- Needed: 4,000 a year, two in each folding knife.
- Job: joins the tail of the handle. Screws from both sides pull on it, and it keeps both steel liners in line with the spacer between them.
- Datum: the spacer's mid-plane, on the sleeve's axis. Both sides are alike.
- Spacer: out to 1.75 mm, hole 3.145. The sleeve must stay fixed in it during assembly.
- Liner: 1.75 to 2.95, hole 3.145. It is put on and taken off by hand.
- Laminate: from 2.95 out, with the screw head's seat at 3.75.
- Screws: M2 x 0.4, 3 mm long under the head, tightened to 0.15 Nm. They must clamp the liners, not just the sleeve.
- Environment: blood, rain, tap water.

The same hole size has to grip in the spacer and slip in the liners, so the sleeve has two diameters. Its middle is 3.175 mm, 1/8 inch, which presses into the spacer with 0.03 mm of interference. Its ends are 3.1 mm and leave the liners 0.045 of play. A 0.3 mm taper between the two leads the sleeve into the spacer from either end.

It is 5.7 mm long against 5.9 over the liners. Each end stops 0.1 mm below the liner's face, so the screws pull on laminate and liner and never bottom on the sleeve.

An M2 thread runs right through. Each screw engages 2.1 mm, and the two tips stay 1.5 mm apart. The wall outside the thread is 0.55 mm at the ends. The sleeve is turned from 303 stainless, which cuts cleanly at this size and stands rinsing.

CAD program (CadQuery, mm):

```python
"""Sleeve."""

import cadquery as cq

TANG = 2.5
GAP = 0.5
LINER = 1.2
SPACER = TANG + 2 * GAP
INNER = SPACER / 2
OUTER = INNER + LINER
BREAK = 0.2
SCREW_D = 2
SLEEVE_D = 3.175
SLEEVE_END = 3.1
SLEEVE_L, SLEEVE_LEAD = 2 * OUTER - 0.2, 0.3  # short, so that the screws clamp the liners

r, end, edge = SLEEVE_END / 2, SLEEVE_L / 2, BREAK / 2
half = [(SLEEVE_D / 2, INNER - SLEEVE_LEAD), (r, INNER), (r, end - edge), (r - edge, end), (SCREW_D / 2, end)]

result = (
    cq.Workplane("XZ")
    .polyline(half + [(x, -z) for x, z in half[::-1]])
    .close()
    .revolve(360, (0, 0, 0), (0, 1, 0))
)
```
